- A latch that holds a stack of trays in a square magazine. It lets a tray pass upward, or opens when tabs push it from below, then springs back and carries the stack.
- Datum: its M3 pivot pin; u runs outward, z up. Lugs leave 10.6 mm for it, and the wall's window is 11 mm wide.
- When closed it rests on a sill that rises from z = -0.5 at u = -4.5 to z = 9.5 at u = -11.5. The window's top is at z = 26.5 or more.
- It carries the tray at z = 21. The tray's edge is at u = -16, with a recess 5 mm deep for the latch.
- The opening tabs reach out to u = -12.5.
- A 5 mm spring presses inward at z = 16 with 1 to 3 N. A stop wall stands at u = 6.
- Stack: 25 N on three latches. A dropped tray may put 240 N on one.
- Seven per machine, 35 a year. No power or lubrication.

Weight on the nose must press the finger onto its sill, not turn it open. So the pivot lies outside the wall and below the load, and the belly is flat to match the sill.

The nose ends at u = -20.5 and reaches 4.5 mm under the tray, 0.5 mm short of the recess's floor. Below it a wedge at 38° turns an upward push into an outward swing. The tabs open it about 20°; its heel meets the stop wall at about 23°.

A dropped tray is the worst load. Spread over the overlap, it acts 4.25 mm from the knee, where the section is 10 x 6 mm: 240 x 4.25 / 60 = 17 MPa. A tray that lands on the tip, 6.5 mm out, gives 26 MPa at the knee and about 47 MPa in the thin end of the nose, so this needs a drop test. A 6 mm radius eases the knee.

I print it solid in PETG, on its side, so that the layers run from pivot to nose. A shallow pocket keeps the spring in place.

The model, in FreeCAD:

```python
"""Finger."""

import math
import FreeCAD as App
import Part
from FreeCAD import Vector

LEFT = Vector(-1, 0, 0)
BACK = Vector(0, 1, 0)
CLEAR = {3: 3.4, 4: 4.5, 5: 5.5}  # clearance holes, ISO 273 medium
MAG_W = 148
MAG_WALL = 3
MAG_BORE = MAG_W - 2 * MAG_WALL
PIVOT_R = 82.5
FINGER_W = 10
KNUCKLE_R = 4
SILL_ANGLE, HEEL_ANGLE, HEEL_L = 35, 12, 11
NOSE, NOSE_T, KNEE, KNEE_R, SEAT_U = (-20.5, 21), 1, (-14, 15), 6, -3.5
SPRING_D = 5
SPRING_Z = 16
SPRING_SEAT = 1.5
BORE_U = MAG_BORE / 2 - PIVOT_R


def polar(radius, angle):
    return radius * math.cos(math.radians(angle)), radius * math.sin(math.radians(angle))


def sill(u):
    """Height of the slope on which a closed finger lies."""
    return (-KNUCKLE_R - u * math.cos(math.radians(SILL_ANGLE))) / math.sin(math.radians(SILL_ANGLE))


def make_finger():
    """The latch; its heel meets the stop wall when it is wide open. The tabs run on the wedge under its nose, and open three latches under a stack
    of 25 N with 35 to 42 N at a friction of 0.3 to 0.4."""
    back, belly = polar(KNUCKLE_R, HEEL_ANGLE), polar(KNUCKLE_R, 180 + SILL_ANGLE)
    reach = polar(HEEL_L, 90 + HEEL_ANGLE)
    heel = (back[0] + reach[0], back[1] + reach[1])
    bottom = polar(KNUCKLE_R, (180 + SILL_ANGLE + 360 + HEEL_ANGLE) / 2)

    def point(p):
        return Vector(p[0], -FINGER_W / 2, p[1])

    outline = [back, heel, (SEAT_U, heel[1] + 1), (SEAT_U, NOSE[1]), NOSE, (NOSE[0], NOSE[1] - NOSE_T), KNEE, (BORE_U, sill(BORE_U)), belly]
    edges = Part.makePolygon([point(p) for p in outline]).Edges
    # the knuckle runs round below the pivot, tangent to heel and sill
    edges.append(Part.Arc(point(belly), point(bottom), point(back)).toShape())
    finger = Part.Face(Part.Wire(edges)).extrude(BACK * FINGER_W)

    knee = Vector(KNEE[0], 0, KNEE[1])
    finger = finger.makeFillet(KNEE_R, [e for e in finger.Edges if e.CenterOfMass.distanceToPoint(knee) < 0.01])

    pivot = Part.makeCylinder(CLEAR[3] / 2, FINGER_W + 2, Vector(0, -FINGER_W / 2 - 1, 0), BACK)
    spring = Part.makeCylinder((SPRING_D + 0.6) / 2, SPRING_SEAT, Vector(SEAT_U, 0, SPRING_Z), LEFT)
    return finger.cut(pivot).cut(spring)


result = make_finger()
Part.show(result)
```
